A jack's relief valve needs a seat for its 3 mm steel ball. The valve must open at 43 to 44 MPa, when the spring holds the ball down with 82 N.

- The seat goes into a 5 mm bore in a structural-steel block. The bore is 5.8 mm long at full width and ends in a 118° drill cone, with the pressure way beyond it.
- Outside the bore is a 9 mm chamber at tank pressure, which holds ball and spring. The bore's mouth lies 34 mm down a valve hole, so the seat is put in from the chamber side and can't be machined there.
- Pressure tries to push the seat out toward the chamber.
- No oil may pass round it.
- Yearly need: 50,000.

The opening pressure fixes the sealing circle: 82 N at 43.6 MPa needs 1.88 mm², a circle of 1.55 mm. A 3 mm ball on a 118° cone touches at 3 x cos 59° = 1.55 mm, so an ordinary drill point gives the right seat. The throat is 1.2 mm, smaller than that circle, so the ball rests on the cone and not on an edge.

I turn the seat from C45 bar, with cone and throat in one chucking so that they are concentric. The cone opens to 4 mm at the face. Once the seat is in place, the ball is struck onto it to coin a tight line.

The outside is ground to 5.025 mm for a press fit in the 5 mm bore, which both seals and holds. Oil pushes outward with 43.6 MPa x 19.6 mm² = 856 N; the grip is to be proved on a rig. The seat is 6 mm long, and its nose tapers to 4.2 mm to start straight and to settle in the drill cone.

The model, in CadQuery:

```python
"""Overload seat."""

import math
import cadquery as cq

DRILL_POINT = 118
CHAMFER = 0.7
INSERT_D = 5
INSERT_L = 6
INSERT_TIGHT = 0.025
INSERT_CONE, INSERT_NOSE, OVERLOAD_THROAT = 4, 4.2, 1.2


def tan(degrees):
    return math.tan(math.radians(degrees))


def point_length(d):
    return d / 2 / tan(DRILL_POINT / 2)


def turned(*outline):
    """A solid of revolution about z from (diameter, z) corners."""
    return (
        cq.Workplane("XZ")
        .polyline([(d / 2, z) for d, z in outline])
        .close()
        .revolve(360, (0, 0, 0), (0, 1, 0))
    )


d = INSERT_D + INSERT_TIGHT

result = turned(
    (INSERT_CONE, 0),
    (d, 0),
    (d, CHAMFER - INSERT_L),
    (INSERT_NOSE, -INSERT_L),
    (OVERLOAD_THROAT, -INSERT_L),
    (OVERLOAD_THROAT, -point_length(INSERT_CONE - OVERLOAD_THROAT)),
)
```
